Twin road wheels share one turning axle in a robot's suspension arm. Measure from the arm's middle. Two 6001 bearings (12 bore, 8 wide) sit with their inner faces at ±6. Each wheel has a 12 mm bore, bears on the bearing's inner ring at ±14 and has its clamping floor at ±42. Its tread is centred at ±35. Each wheel is held by a washer and an M6 screw from outside, and must be clamped tight whatever the tolerances.

If the robot runs into a kerb at full speed, allow for 7 kN on the axle, half on each wheel. It mustn't bend. The ends see water and grit. Wheels must come off in a plain workshop. Sixty a year.

The kerb strike decides the material. Each wheel pushes with 3.5 kN, 25 mm outside its bearing's middle: 87.5 N m. A 12 mm round has a modulus of 170 mm³, so the stress is about 515 MPa. Mild steel would bend. The bearing's bore fixes the diameter, so I turn the axle from quenched and tempered 42CrMo4 and zinc-plate it.

A 16 mm collar, 12 wide, sets the bearings apart. The seats beside it are 12.01 mm for a press fit. Beyond them the axle drops to 11.96, so the bearings slide to their seats and the wheels come off by hand.

It ends at ±41.4, 0.6 short of the wheel's floor. The washer therefore always lands on the wheel and squeezes wheel, inner ring and collar together, and never bottoms on the axle. Each end has an M6 thread 16 deep.

CAD program (FreeCAD, mm):

```python
"""Wheel axle."""

import FreeCAD as App
import Part
from FreeCAD import Vector

SIDES = (1, -1)
PITCH = {3: 0.5, 4: 0.7, 5: 0.8, 6: 1, 8: 1.25, 10: 1.5, 12: 1.75}
CORE = {3: 2.5, 4: 3.3, 5: 4.2, 6: 5, 8: 6.8, 10: 8.5}
SEAT_FIT = 0.01
SLIP_FIT = 0.04
WHEEL_BEARING = (12, 28, 8, 17.1)  # 6001: bore, outside, width, inner ring
AXLE_D = 12
AXLE_COLLAR_D = 16
BEARING_GAP = 12
BEARING_FACE = BEARING_GAP / 2 + WHEEL_BEARING[2]
WHEEL_IN = 24
WHEEL_W = 22
WHEEL_DISH_H = 4
WHEEL_FLOOR = WHEEL_IN + WHEEL_W - WHEEL_DISH_H
AXLE_HALF, AXLE_THREAD = WHEEL_FLOOR - 0.6, 16  # a washer clamps the wheel at any tolerance of bearing, wheel and axle
Z = Vector(0, 0, 1)


def section(points):
    """The half section (radius, z) of a round piece."""
    corners = [Vector(r, 0, z) for r, z in points]
    return Part.Face(Part.makePolygon(corners + corners[:1]))


def tap(shape, origin, z_dir, thread, depth):
    """A blind tapped hole under origin, drilled three pitches deeper."""
    shape = shape.cut(Part.makeCylinder(thread / 2, depth, origin, -z_dir))
    return shape.cut(Part.makeCylinder(CORE[thread] / 2, depth + 3 * PITCH[thread], origin, -z_dir))


def both_ends(half):
    """The half section of a round piece that is alike on both sides of z = 0."""
    return [(r, -z) for r, z in reversed(half)] + half


def axle_half(length, end_d):
    """Radius and z from the collar to one end: a tight seat for the bearing, then the rest."""
    collar, seat, end = AXLE_COLLAR_D / 2, (AXLE_D + SEAT_FIT) / 2, end_d / 2
    return [(collar, BEARING_GAP / 2), (seat, BEARING_GAP / 2), (seat, BEARING_FACE - 0.5), (end, BEARING_FACE), (end, length - 1), (end - 1, length)]


def make_wheel_axle():
    profile = section(both_ends([*axle_half(AXLE_HALF, AXLE_D - SLIP_FIT), (0, AXLE_HALF)]))
    axle = profile.revolve(Vector(0, 0, 0), Z, 360)
    for way in SIDES:
        axle = tap(axle, Vector(0, 0, way * AXLE_HALF), Vector(0, 0, way), 6, AXLE_THREAD)
    return axle


result = make_wheel_axle()
Part.show(result)
```
